- Forms the floor of a right-angle vacuum valve's body. A poppet closes on it to part the axial port from the side port.
- Heights are from the axial port's face. The body tube (304, 42.4 × 39.2 mm) ends at 35 mm and the port tube (304, 25.4 × 22.1 mm) at 33 mm. Both joints are gas-tight, with no crack open to vacuum.
- The poppet stops metal to metal at 40 mm. Its O-ring has a mean diameter of 26.9 mm. The flat lands beside the ring end at 23.2 mm diameter inside and start at 30.7 mm outside.
- Two 1 mm vents in the poppet, 10.7 and 16.2 mm from the axis, must stay at least partly open, to the port and the body respectively.
- A forced handwheel presses with 2,450 N.
- 1e-8 mbar, leak below 1e-9 mbar·l/s, no grease, 150 °C bake.
- 3,000 a year.

The joints and the sealing face pull against each other: welding distorts the face that must hold 1e-9 mbar·l/s. So the ring is turned from 304, like both tubes, and its face is finish turned after welding. Turning marks then run round the seal, not across it.

- **Raised seat:** 33 mm across, with its face 5 mm above the body seam. The edges are broken 0.3 mm, so the flat runs from 22.7 to 32.4 mm and leaves the inner poppet vent clear and the outer one partly open.
- **Metal stop:** the poppet's lands meet about 101 mm² of it: 2,450 / 101 = 24 MPa.
- **Gutter:** 1 mm deep, it leaves a 1.6 mm rim, as thick as the body tube, so a butt weld can go right through.
- **Floor:** 3 mm under the gutter. Shear is 2,450 / (π × 33 × 3) = 8 MPa.
- **Socket:** 25.5 mm across and 2 mm deep, it centres the port tube. The 22.1 mm bores meet flush, where the weld is made from the vacuum side.

The model, in build123d:

```python
"""Valve seat. z = 0 is its underside, 31 mm from the axial port's face; z runs towards the poppet."""

from build123d import *

PORT_D, PORT_BORE = 25.4, 22.1
WELD_PLAY = 0.1
EDGE = 0.3  # broken edges
BODY_D, BODY_BORE = 42.4, 39.2
FLOOR_R = 1.2
FLOOR_T, FLOOR_RIM, GUTTER_R = 3, 4, 1  # a gutter leaves a rim as thin as the tube, for a butt weld right through
SEAT_H, SEAT_D, SOCKET = 9, 33, 2  # raised seat, and the port tube's socket
SOCKET_D = PORT_D + WELD_PLAY


def half_section(*corners):
    """A sketch to revolve about z, from (diameter, z) corners."""
    with BuildSketch(Plane.XZ) as sketch:
        Polygon(*[(d / 2, z) for d, z in corners], align=None)
    return sketch.sketch


def rims(part, d):
    """The circular edges of that diameter, lowest first."""
    return part.edges().filter_by(GeomType.CIRCLE).filter_by(lambda e: abs(2 * e.radius - d) < 1e-3).sort_by(Axis.Z)


with BuildPart() as part:
    revolve(half_section((SOCKET_D, 0), (BODY_D, 0), (BODY_D, FLOOR_RIM), (SEAT_D, FLOOR_RIM),
                         (SEAT_D, SEAT_H), (PORT_BORE, SEAT_H), (PORT_BORE, SOCKET), (SOCKET_D, SOCKET)))
    with BuildSketch(Plane.XZ), Locations((SEAT_D / 2, FLOOR_T)):
        RectangleRounded((BODY_BORE - SEAT_D) / 2, SEAT_H, GUTTER_R, align=Align.MIN)
    revolve(mode=Mode.SUBTRACT)
    fillet(rims(part, BODY_D)[0], FLOOR_R)
    chamfer([rims(part, SEAT_D)[-1], rims(part, PORT_BORE)[-1]], EDGE)

result = part.part
```
